This part forms the floor of a spraying quadcopter's frame, 200 a year, and joins four arms to four legs. From its centre, with x to the side and y to the tail, it meets: arm clamps on the 45-degree diagonals, with M3 threads 82 and 138 mm out and 22 mm either side, and 5 mm dowels on the diagonal at the same distances; leg seats underneath, covering x 86 to 122 and y 53 to 81 in each quarter, with M3 threads at x 97 and 117, y 59 and 75; M3 posts at (±20, ±45), (±46, 0) and (0, ±102); a fuse at (-71, ±23); and 20 x 44 mm lead grommets at (±106, 0). Each arm pulls outward with up to 1.6 kN through its two dowels, one-skid landings lever 54 N m through a leg, and the damp shell around it leaves 127 mm to the sides, 170 to the ends and 150 along the diagonals.

The main load lies in the plane of the plate, so a flat sheet suits it. I rout it from 3 mm carbon-fibre epoxy laminate, which needs no tooling and does not corrode. In the damp, though, carbon corrodes aluminium and plain steel that touch it. Both faces therefore get a coat of epoxy lacquer after routing, with the dowel holes masked to keep their size, and I ask the arm clamps' designer for stainless dowels. Shared by two dowels, 1.6 kN bears on 5 x 3 mm at about 53 MPa each. The outline is an octagon, 250 x 320 mm and 146 mm out along the diagonals, which leaves 5.4 mm beyond the outer dowel holes.

The clamp screws come from below, and a leg's seat covers part of one head at each arm. All 16 are therefore countersunk flush. The remaining M3 holes are plain 3.4 mm, and the dowel holes are 5.1 mm.

The lead slots leave 9 mm to the plate's edge. The legs' leverage bends the sheet between the arm clamps. That decides the material: 54 N m over the 120 mm of width behind each leg makes 300 MPa in the sheet alone, and phenolic laminate breaks at 100 to 150 MPa. Carbon-fibre epoxy laminate bears about 500 MPa along its fibres, 1.7 times the load, so its cloth lies along x and y. How much those clamps stiffen it is uncertain, so this needs a load test.

The part in CadQuery (millimetres):

```python
"""Lower plate."""

import math
import cadquery as cq

ARM_Z = 415
ARM_ANGLES = (-45, -135, 135, 45)  # front left, front right, rear right, rear left
CLEAR = {3: 3.4, 4: 4.5, 5: 5.5}
SINK = 2.24  # ISO 10642 head over its screw's size
PLATE_T = 3  # carbon-fibre epoxy laminate, its cloth along x and y
PLATE_X, PLATE_Y, PLATE_R = 125, 160, 146  # to the side, to the nose, along an arm
SEAT_RS = (82, 138)
SEAT_H = 22
SEAT_SCREW_Y = 22
DOWEL_HOLE = 5.1
LOWER_Z = ARM_Z - SEAT_H - PLATE_T
LEAD_SLOT, LEAD_X = (20, 44), 106
BOARD_SCREWS = [(x, y) for x in (-20, 20) for y in (-45, 45)]
FUSE_X = -71
FUSE_SCREW_Y = 23
FUSE_SCREWS = [(FUSE_X, y) for y in (-FUSE_SCREW_Y, FUSE_SCREW_Y)]
DISHES = [(-46, 0), (46, 0), (0, -102), (0, 102)]
LEG_Y = 67
LEG_LEAN = 21
SKID_X = 250
FOAM_D = 35
SKID_Z = FOAM_D / 2
LEG_TOP = (LOWER_Z - SKID_Z) / math.cos(math.radians(LEG_LEAN))
LEG_TOP_X = SKID_X - LEG_TOP * math.sin(math.radians(LEG_LEAN))
SOCKET_SCREWS = [(x, y) for x in (-10, 10) for y in (-8, 8)]


def sunk(work, d):
    """A through hole for an ISO 10642 screw."""
    return work.cskHole(CLEAR[d], SINK * d, 90)


def on_arms(r, y=0):
    """The place (r, y) of each arm, in plan."""
    turns = [(math.cos(math.radians(a)), math.sin(math.radians(a))) for a in ARM_ANGLES]
    return [(r * c - y * s, r * s + y * c) for c, s in turns]


SEAT_SCREWS = [p for r in SEAT_RS for y in (-SEAT_SCREW_Y, SEAT_SCREW_Y) for p in on_arms(r, y)]
DOWELS = [p for r in SEAT_RS for p in on_arms(r)]  # each passes its arm's pull into the plate as shear
LEG_SCREWS = [(s * (LEG_TOP_X + x), leg + y) for s in (1, -1) for leg in (-LEG_Y, LEG_Y) for x, y in SOCKET_SCREWS]


def plate_outline():
    corner = PLATE_R * math.sqrt(2)
    quarter = [(PLATE_X, corner - PLATE_X), (corner - PLATE_Y, PLATE_Y)]
    half = quarter + [(-x, y) for x, y in quarter[::-1]]
    return half + [(-x, -y) for x, y in half]


lead_slots = (
    cq.Workplane("XY")
    .rarray(2 * LEAD_X, 1, 2, 1)
    .rect(*LEAD_SLOT)
    .extrude(PLATE_T)
    .edges("|Z")
    .fillet(8)
)

plate = (
    cq.Workplane("XY")
    .polyline(plate_outline())
    .close()
    .extrude(PLATE_T)
    .edges("|Z")
    .fillet(10)
    .cut(lead_slots)
)
plate = (
    plate.faces(">Z")
    .workplane(origin=(0, 0, 0))
    .pushPoints(LEG_SCREWS + BOARD_SCREWS + FUSE_SCREWS + DISHES)
    .hole(CLEAR[3])
)
plate = plate.faces(">Z").workplane(origin=(0, 0, 0)).pushPoints(DOWELS).hole(DOWEL_HOLE)
plate = sunk(plate.faces("<Z").workplane(origin=(0, 0, 0)).pushPoints(SEAT_SCREWS), 3)

result = plate
```
